- Job: hangs a rack shelf from the posts at its left and right sides.
- Datum: x = 0 at the shelf's side wall, outward; y = 0 at the ear's front face, rearward; z = 0 at mid-height.
- Rack: M5 screws, heads 9.5 mm, at x = 13.55, z = ±15.875. The panel ends at x = 22.3. One rack unit, 44.45 mm, is free in height.
- Shelf wall: M4 threads at y = 16 and 36, z = ±7.
- Room: the posts leave 6 mm beside the wall, screw heads included. The shelf's cover starts at y = 46.5.
- Load: the shelf weighs up to 78 N, 130 mm behind the front, shared by two ears; a 100 N forward pull is shared too.
- Indoors, up to 40 °C. The ear must earth the shelf to the rack.
- 4,000 a year, half for each side.

The weight's moment, 78 × 130 = 10,100 N·mm, puts about 160 N on a rack screw, and the pull adds 25 N. From the head's edge to the wall the lever is 8.8 mm. DC01 steel 1.9 mm thick then sees 185 × 8.8/(21.8 × 1.9²/6) = 124 MPa on half its height, under the 140 MPa minimum yield.

One bend makes an L: a face 22.3 mm wide and a flange 46 mm deep, 0.5 mm short of the cover. The ear is 43.65 mm high and symmetrical about mid-height, so one piece, turned over, serves both sides.

The rack holes are slots of 9 × 6.6 mm, which let an M5 screw shift 2 mm sideways. The flange has four 4.8 mm clearance holes.

It is laser cut, bent, tumbled and powder coated black, with the earthing faces masked. Slots and holes stay clear of the bend, so they keep their shape.

The part in FreeCAD (millimetres):

```python
"""Ear. The right ear, about the middle of its heel; turned over, it is the left one."""

import math

import FreeCAD as App
import Part
from FreeCAD import Vector

PANEL_W, HEIGHT = 482.6, 43.65
RACK_X, RACK_PITCH, RACK_HOLE = 465.1 / 2, 31.75, 6.6
RACK_Z = (HEIGHT - RACK_PITCH) / 2, (HEIGHT + RACK_PITCH) / 2
MID = HEIGHT / 2
CLEAR = {3: 3.6, 4: 4.8}  # clearance holes, coarse: they take up the bends' scatter
TRAY_X = 219
EAR_T, EAR_D, EAR_SLOT = 1.9, 46, 9
EAR_SCREWS = [(y, MID + z) for y in (16, 36) for z in (-7, 7)]

width = PANEL_W / 2 - TRAY_X


def line(a, b):
    return Part.LineSegment(a, b).toShape()


def arc(a, b, c):
    return Part.Arc(a, b, c).toShape()


# the bend, inside and outside
bend = 2 * EAR_T
inside = bend - EAR_T * math.sqrt(0.5)
outside = bend - bend * math.sqrt(0.5)

z0 = -HEIGHT / 2
a = Vector(bend, 0, z0)
b = Vector(width, 0, z0)
c = Vector(width, EAR_T, z0)
d = Vector(bend, EAR_T, z0)
e = Vector(EAR_T, bend, z0)
f = Vector(EAR_T, EAR_D, z0)
g = Vector(0, EAR_D, z0)
h = Vector(0, bend, z0)
profile = Part.Wire([
    line(a, b),
    line(b, c),
    line(c, d),
    arc(d, Vector(inside, inside, z0), e),
    line(e, f),
    line(f, g),
    line(g, h),
    arc(h, Vector(outside, outside, z0), a),
])
ear = Part.Face(profile).extrude(Vector(0, 0, HEIGHT))

# the face's outer corners
corners = [
    edge
    for edge in ear.Edges
    if all(abs(v.X - width) < 1e-6 for v in edge.Vertexes)
    and abs(edge.Vertexes[0].Z - edge.Vertexes[-1].Z) < 1e-6
]
ear = ear.makeFillet(2, corners)


def slot(x, z):
    r = RACK_HOLE / 2
    s = (EAR_SLOT - RACK_HOLE) / 2
    p1, p2 = Vector(x - s, 0, z - r), Vector(x + s, 0, z - r)
    p3, p4 = Vector(x + s, 0, z + r), Vector(x - s, 0, z + r)
    outline = Part.Wire([
        line(p1, p2),
        arc(p2, Vector(x + s + r, 0, z), p3),
        line(p3, p4),
        arc(p4, Vector(x - s - r, 0, z), p1),
    ])
    return Part.Face(outline).extrude(Vector(0, EAR_T, 0))


slots = [slot(RACK_X - TRAY_X, z - MID) for z in RACK_Z]
screws = [
    Part.makeCylinder(CLEAR[4] / 2, EAR_T, Vector(0, y, z - MID), Vector(1, 0, 0))
    for y, z in EAR_SCREWS
]

result = ear.cut(slots + screws)
Part.show(result)
```
